- Side wall of a drone's hull, whose outer surface is given: keeps rain out, lets fan air out, and passes an arm spar and two legs.
- Datum: x = 0 midway between the fans, y from the hull's centreline, z from the belly's underside.
- Fans: 92 mm, at x = ±50, z = 109, outlet faces at y = 230.5, with their own finger guards; M4 screws on an 82.5 mm square. 25 L/s each.
- Spar: 38 mm tube at x = 0, z = 219. It must not touch the shell.
- Legs: axes at x = ±92, y = 221.4, z = 25.3, leaning 17° inward going up. Sockets clamp from below, square to the leg, on a 39 mm wide rail 3 mm above; M4 screws ±22 mm along x, 4 and 22.5 mm inward. Each socket is 52 mm long in x, and its 4 mm lip stands up the wall's outer face to z = 62.
- Neighbours: end shells at x = ±162; belly pan up to y = 178 within x = ±121, and up to y = 150 beyond; roof rim at z = 244, over an upstand; a sleeve round the spar, bonded on the outer face with a 71 mm wide foot, its gap to the spar closed with soft sealant.
- Antenna lead, 1.8 mm, at x = 0, z = 242.
- Landing load passes socket to rail.
- 100 a year.

This wall meets everything on its side of the aircraft, yet carries little itself. Laminate would be lighter, but needs a mould, trimming and bonded-in seats. Printed PA12 gives the curved skin with seats, flanges and openings in one piece; paint seals it.

The skin is 1.5 mm thick, with flanges inside the end seams for bonding. Where the legs clamp, a flat 3 mm seat fills the space between socket and rail, so the screws squeeze a solid layer and not a curved skin.

The spar's opening is 40 mm, 1 mm clear all round. Printing scatter then can't push the arm out of line.

The antenna lead's 3.2 mm hole is centred at z = 241.4, which leaves 0.8 mm of wall both under the step for the roof's rim and above the spar's opening. Printed PA12 needs about that much: 0.4 mm higher, the hole would leave only 0.4 mm under the step, where rain would get in. The lead still passes at z = 242, as its top is at z = 242.9 and the hole's at z = 243.

For each fan I cut six windows straight into the wall, round a hexagonal hub that covers the fan's motor, with 4.5 mm bars between them. They leave about 4,400 mm² open, so 25 L/s leaves at under 6 m/s. The fans bear on the inside and are screwed through the wall from outside.

CAD program (CadQuery, mm):

```python
"""Flank shell. Heights count from under the skids, so the brief's z = 0 is at Z = 443 (BELLY)."""

import math
import cadquery as cq

ARM_Z = 662
JOINT_R = 328
WALL, BELLY, RIM, FLANK_Y = 1.5, 443, 687, 232
HULL = [
    (BELLY, 118, 138, 158, 112, 244, 54),
    (446, 120, 148, 160, 131, 263, 68),
    (451, 121, 164, 162, 145, 272, 76),
    (460, 123, 194, 163, 155, 280, 82),
    (467, 124, 217, 164, 159, 285, 85),
    (473, 125, 228, 164, 161, 289, 87),
    (486, 125, FLANK_Y, 165, 164, 296, 90),
    (535, 125, FLANK_Y, 166, 169, 313, 96),
    (585, 125, FLANK_Y, 166, 171, 323, 100),
    (640, 125, FLANK_Y, 166, 171, 327, 100),
    (660, 125, FLANK_Y, 166, 170, 326, 98),
    (676, 123, 229, 164, 167, 322, 95),
    (RIM, 119, 222, 161, 162, 316, 91),
    (693, 115, 214, 158, 157, 310, 88),
]
ROOF_SHEET = 1.5
ROOF_TOP = 708
ROOF_GAP = 0.2
ROOF = [*HULL[-3:], (701, 108, 194, 153, 143, 296, 81), (ROOF_TOP, 98, 140, 145, 118, 268, 72)]
SPLIT_X, SPLIT_Y, FLANGE = 162, 150, 2.4  # the tub is printed in sections, which are bonded at flanges
PAN_X = 121
PAN_Y = 178
PAN_FLANGE_Z = 462
SPLIT_WINDOW = [(112, 453), (146, 468), (160, 490), (164, 560), (164, 668), (146, 700)]
COAMING_TOP = 691.5
COAMING_T = 2.2
LEDGE_T = 2.2
GASKET_GAP = 1.4
STUB_PLAY = 1  # the printed hull doesn't place the spars: it stands clear of them, and soft sealant closes the gap
FAN_X = 50
FAN_Z = 552
FAN = 92
FAN_HOLES = 82.5
GRILLE_R, GRILLE_FLAT, GRILLE_HUB, GRILLE_BAR = 46, 43, 24, 4.5
ANTENNA_Y = 234
SPAR_D = 38
TANK_Z = 548
SKID_Y = 360
FOAM_D = 30
LEG_X = 92
LEG_SPLAY = 17
SLOPE = 474  # from the skid to the flank's underside, which is square to the leg
SOCKET_D = 31
PAD_W = 52
PAD_T = 5
PAD_IN = -28
LIP_T = 4
LIP_H = 31
SOCKET_SCREWS = [(x, y) for x in (-22, 22) for y in (-4, -22.5)]
LEG_SEAT = 3
RAIL = (-38, 1)


def corners(wide, deep):
    return [(x * wide / 2, y * deep / 2) for x in (-1, 1) for y in (-1, 1)]


def both_sides(half):
    """A closed outline from its half at +Y."""
    return [*half, *((x, -y) for x, y in reversed(half))]


def all_round(quarter):
    """A closed outline from its quarter, which is given from the +Y axis toward the +X axis."""
    return both_sides([*((-x, y) for x, y in reversed(quarter)), *quarter])


def even(rows, count):
    """Rows at even steps, on curves that pass through the given ones and never overshoot them."""
    steps = [math.hypot(b[0] - a[0], max(abs(v - u) for u, v in zip(a[1:], b[1:]))) for a, b in zip(rows, rows[1:])]
    rates = [[(v - u) / h for u, v in zip(a, b)] for a, b, h in zip(rows, rows[1:], steps)]
    slopes = [rates[0], *([2 * p * q / (p + q) if p * q > 0 else 0 for p, q in zip(a, b)] for a, b in zip(rates, rates[1:])), rates[-1]]
    out = []
    for i in range(count):
        s, k = i * sum(steps) / (count - 1), 0
        while k < len(steps) - 1 and s > steps[k]:
            s, k = s - steps[k], k + 1
        t, h = s / steps[k], steps[k]
        out.append([(1 + 2 * t) * (1 - t) ** 2 * a + t * (1 - t) ** 2 * h * p + t * t * (3 - 2 * t) * b + t * t * (t - 1) * h * q
                    for a, b, p, q in zip(rows[k], rows[k + 1], slopes[k], slopes[k + 1])])
    return out


def plan(z, x1, y1, x2, y2, x3, y3):
    """The hull's outline at one height: straight flank, cheek and nose, blended at the three corners."""
    points = [cq.Vector(x, y, z) for x, y in all_round([(x1, y1), (x2, y2), (x3, y3)])]
    shares = {"nose": 0.46, "cheek at nose": 0.4, "cheek at crease": 0.22, "side at crease": 0.55, "side at flank": 0.22, "flank": 0.06}
    quarter = [(shares["nose"], shares["cheek at nose"]), (shares["cheek at crease"], shares["side at crease"]), (shares["side at flank"], shares["flank"])]
    cuts = (quarter + [pair[::-1] for pair in reversed(quarter)]) * 2
    blends = [[p + (points[k - 1] - p) * cuts[k][0], p, p + (points[(k + 1) % 12] - p) * cuts[k][1]] for k, p in enumerate(points)]
    return cq.Wire.assembleEdges(
        [edge for k, blend in enumerate(blends) for edge in (cq.Edge.makeLine(blends[k - 1][2], blend[0]), cq.Edge.makeBezier(blend))]
    )


def inset(rows, wall):
    """The same rows, one wall thickness further in, measured square to the sloping surface."""
    out = []
    for k, row in enumerate(rows):
        below, above = rows[:2] if k < 2 else (rows[k - 1], rows[min(k + 1, len(rows) - 1)])
        line = [cq.Vector(0, row[2]), *(cq.Vector(row[i], row[i + 1]) for i in (1, 3, 5)), cq.Vector(row[5], 0)]
        normals = [cq.Vector(a.y - b.y, b.x - a.x).normalized() for a, b in zip(line, line[1:])]
        moved = [row[0]]
        for i, m, n in zip((1, 3, 5), normals, normals[1:]):
            lean = cq.Vector(above[i] - below[i], above[i + 1] - below[i + 1]) * (1 / (above[0] - below[0]))
            p, q = (wall * math.hypot(1, lean.dot(normal)) for normal in (m, n))
            cross = m.x * n.y - m.y * n.x
            moved += [row[i] - (p * n.y - q * m.y) / cross, row[i + 1] - (q * m.x - p * n.x) / cross]
        out.append(moved)
    return out


def hull(wall=0):
    rows = even(HULL, 26)
    return cq.Workplane(obj=cq.Solid.makeLoft([plan(*row) for row in (inset(rows, wall) if wall else rows)]))


def collar(wall):
    """The roof's shape near the rim, one wall further in, where it stands on the tub."""
    return cq.Workplane(obj=cq.Solid.makeLoft([plan(*row) for row in inset(even(ROOF, 12), wall)[:5]]))


def slab(x0, x1, y0=-400, y1=400, z0=BELLY - 10, z1=COAMING_TOP):
    return cq.Workplane().box(x1 - x0, y1 - y0, z1 - z0, centered=False).translate((x0, y0, z0))


def room():
    """The inside of the tub, less the flanges at its seams and the coaming under the roof."""
    window = [(y, z) for z, y in both_sides([(z, y) for y, z in SPLIT_WINDOW])]
    ribs = (
        slab(-SPLIT_X - FLANGE, -SPLIT_X + FLANGE, z1=RIM + 20)
        .union(slab(SPLIT_X - FLANGE, SPLIT_X + FLANGE, z1=RIM + 20))
        .cut(cq.Workplane("YZ", origin=(-200, 0, 0)).polyline(window).close().extrude(400))
        .union(slab(4 - PAN_X, PAN_X - 4, PAN_Y - FLANGE, PAN_Y + FLANGE, z1=PAN_FLANGE_Z))
    )
    coaming = slab(-400, 400, z0=RIM - ROOF_GAP - LEDGE_T, z1=RIM + 8).cut(collar(ROOF_SHEET + GASKET_GAP + COAMING_T))
    return hull(WALL).cut(slab(-400, 400, z1=BELLY + WALL)).cut(ribs).cut(coaming)


def rebate():
    """The step round the rim, in which the roof and its gasket lie."""
    return slab(-400, 400, z0=RIM - ROOF_GAP, z1=RIM + 8).cut(collar(ROOF_SHEET + GASKET_GAP))


def grille():
    """Six windows round a six-sided hub."""
    wheel = (
        cq.Sketch()
        .circle(GRILLE_R)
        .rect(2 * GRILLE_R, 2 * GRILLE_FLAT, mode="i")
        .regularPolygon(GRILLE_HUB, 6, angle=30, mode="s")
    )
    for angle in (0, 60, 120):
        wheel = wheel.rect(FAN + 4, GRILLE_BAR, angle=angle, mode="s")
    return wheel


SPLAY = math.radians(LEG_SPLAY)
SOCKET_Y = SKID_Y - SLOPE * math.sin(SPLAY)
SOCKET_Z = FOAM_D / 2 + SLOPE * math.cos(SPLAY)
SOCKET_PLANE = cq.Plane(origin=(0, SOCKET_Y, SOCKET_Z), xDir=(1, 0, 0), normal=(0, -math.sin(SPLAY), math.cos(SPLAY)))
FLANK_AT_PAD = (FLANK_Y - SOCKET_Y) / math.cos(SPLAY)


def socket_profile():
    """The pad under the flank, and its lip, which stands up the flank's face."""
    lean, outer = math.tan(SPLAY), SOCKET_D / 2 + 1.5
    lip = FLANK_AT_PAD + LIP_T / math.cos(SPLAY)
    points = [(PAD_IN, -PAD_T), (outer, -PAD_T), (outer, (outer - lip) / lean), (lip + lean * LIP_H, LIP_H), (FLANK_AT_PAD + lean * LIP_H, LIP_H), (FLANK_AT_PAD, 0), (PAD_IN, 0)]
    profile = cq.Sketch().polygon([*points, points[0]])
    for (x, y), r in ((points[2], 10), (points[3], 2), (points[5], 12)):
        profile = profile.vertices(cq.selectors.NearestToPointSelector((x, y, 0))).fillet(r).reset()
    return profile


shell = hull().intersect(slab(-SPLIT_X, SPLIT_X, y0=SPLIT_Y)).cut(room()).cut(rebate())

# The spar's opening
shell = shell.cut(cq.Workplane("XZ", origin=(0, JOINT_R, ARM_Z)).circle(SPAR_D / 2 + STUB_PLAY).extrude(130))

# The belly pan: the keel from seam to seam, and a wing at each side
for x, y in ((SPLIT_X, SPLIT_Y), (PAN_X, PAN_Y)):
    shell = shell.cut(slab(-x, x, -y, y, z1=TANK_Z))

# Fan grilles and their screw holes
fans = cq.Workplane("XZ", origin=(0, FLANK_Y - WALL + 6, FAN_Z))
shell = shell.cut(fans.pushPoints([(-FAN_X, 0), (FAN_X, 0)]).placeSketch(grille()).extrude(12))
fan_holes = [(fan + x, y) for fan in (-FAN_X, FAN_X) for x, y in corners(FAN_HOLES, FAN_HOLES)]
shell = shell.cut(fans.pushPoints(fan_holes).circle(2.25).extrude(12))

# Flat seats between each leg's socket and the rail
shell = shell.union(
    cq.Workplane(SOCKET_PLANE)
    .pushPoints([(x, sum(RAIL) / 2) for x in (-LEG_X, LEG_X)])
    .rect(PAD_W, RAIL[1] - RAIL[0])
    .extrude(LEG_SEAT)
)
for x in (-LEG_X, LEG_X):
    side = cq.Plane(
        origin=(x - PAD_W / 2 - 0.3, SOCKET_Y, SOCKET_Z),
        xDir=(0, math.cos(SPLAY), math.sin(SPLAY)),
        normal=(1, 0, 0),
    )
    shell = shell.cut(cq.Workplane(side).placeSketch(socket_profile()).extrude(PAD_W + 0.6))
shell = shell.cut(
    cq.Workplane(SOCKET_PLANE)
    .workplane(offset=-4)
    .pushPoints([(leg + x, y) for leg in (-LEG_X, LEG_X) for x, y in SOCKET_SCREWS])
    .circle(2.25)
    .extrude(8)
)

# The antenna's way leaves 0.8 mm of wall under the roof's step and above the spar's opening
shell = shell.cut(cq.Workplane("XZ", origin=(0, ANTENNA_Y, RIM - ROOF_GAP - 2.4)).circle(1.6).extrude(20))

result = shell
```
